A cup gripper hangs from a robot's tool flange, and this part carries it. Datum: the flange's face and axis, x toward its dowel.

- Flange: face 63 mm across; recess 31.5 H7, 6 mm deep; four M6 threads on a 50 mm circle at 45° and every 90° on; a 6 mm dowel at x = 25 that stands out 6 mm.
- Two round pillars, 12.7 mm across with M4 end threads, stand on the far side at y = ±22.5.
- A moulded cover lies against the flange side and is screwed on with M3 at x = ±39, y = ±18. Inside it there is room for 72 mm across y. A cable bush, 10 mm across, stands at x = −50.5.
- A 28 mm servo on the axis reaches to 0.5 mm from the flange's face.
- Load: 3 N·m in any direction, from gripper and cup as the arm starts and stops.
- 1,500 a year.

The mount has to centre the gripper on the flange, fix its angle and let the servo pass. It is milled from solid 6061, plate and pilot in one piece.

The pilot is 31.46 mm across and 4 mm high, so it centres in the recess without touching its floor. As the pilot already places the part, the dowel gets a radial slot of 7 × 6.03 mm and only sets the angle. A 29 mm hole leaves 0.5 mm round the servo.

The plate is 6.35 mm thick, a little more than the dowel stands out, and gives the cover's M3 screws a full thread. The pillars' screws are countersunk on the flange side, because the flange covers them there.

At 90 × 62 mm with 12 mm corners, the plate holds the cover's four screws and stops 0.5 mm short of the cable bush.

The part in CadQuery (millimetres):

```python
"""Gripper mount. The flange's face lies at z = 87, and z points away from the flange."""

import cadquery as cq

CLEAR = {2: 2.4, 2.5: 2.9, 3: 3.4, 4: 4.5, 5: 5.5, 6: 6.6}
PLAY = 0.02
DOWEL_SLOT = (7, 6.03)  # long and wide, for the dowel that only sets the mount's angle
TOOL_FACE = 87
TOOL_RECESS_D = 31.5
TOOL_BOLT_R = 25
COVER_SCREWS = (39, 18)
GRIP_PLATE, MOUNT, MOUNT_PILOT = 6.35, (90, 62, 12), 4
PILLAR_Y = 22.5
GRIP_MOTOR_D = 28

length, width, corner_r = MOUNT
flange_side = cq.Workplane(cq.Plane(origin=(0, 0, TOOL_FACE), xDir=(1, 0, 0), normal=(0, 0, -1)))

mount = (
    cq.Workplane("XY", origin=(0, 0, TOOL_FACE))
    .rect(length, width)
    .extrude(GRIP_PLATE)
    .edges("|Z")
    .fillet(corner_r)
)

mount = (
    mount.copyWorkplane(flange_side)
    .circle(TOOL_RECESS_D / 2 - PLAY)
    .extrude(MOUNT_PILOT)
    .faces("<Z")
    .edges()
    .chamfer(0.3)
)
mount = mount.faces("<Z").workplane().hole(GRIP_MOTOR_D + 1)  # room for the servo

# It points to the pilot that places the piece, so the dowel's distance from it is free.
mount = (
    mount.copyWorkplane(flange_side)
    .pushPoints([(TOOL_BOLT_R, 0)])
    .slot2D(*DOWEL_SLOT)
    .cutBlind(-GRIP_PLATE)
)

# flange screws
mount = mount.copyWorkplane(flange_side).polarArray(TOOL_BOLT_R, 45, 360, 4).hole(CLEAR[6])

# pillar screws
mount = (
    mount.copyWorkplane(flange_side)
    .pushPoints([(0, -PILLAR_Y), (0, PILLAR_Y)])
    .cskHole(CLEAR[4], 9.4, 90)
)

# cover screws
mount = (
    mount.copyWorkplane(flange_side)
    .rarray(2 * COVER_SCREWS[0], 2 * COVER_SCREWS[1], 2, 2)
    .hole(3)
)

result = mount
```
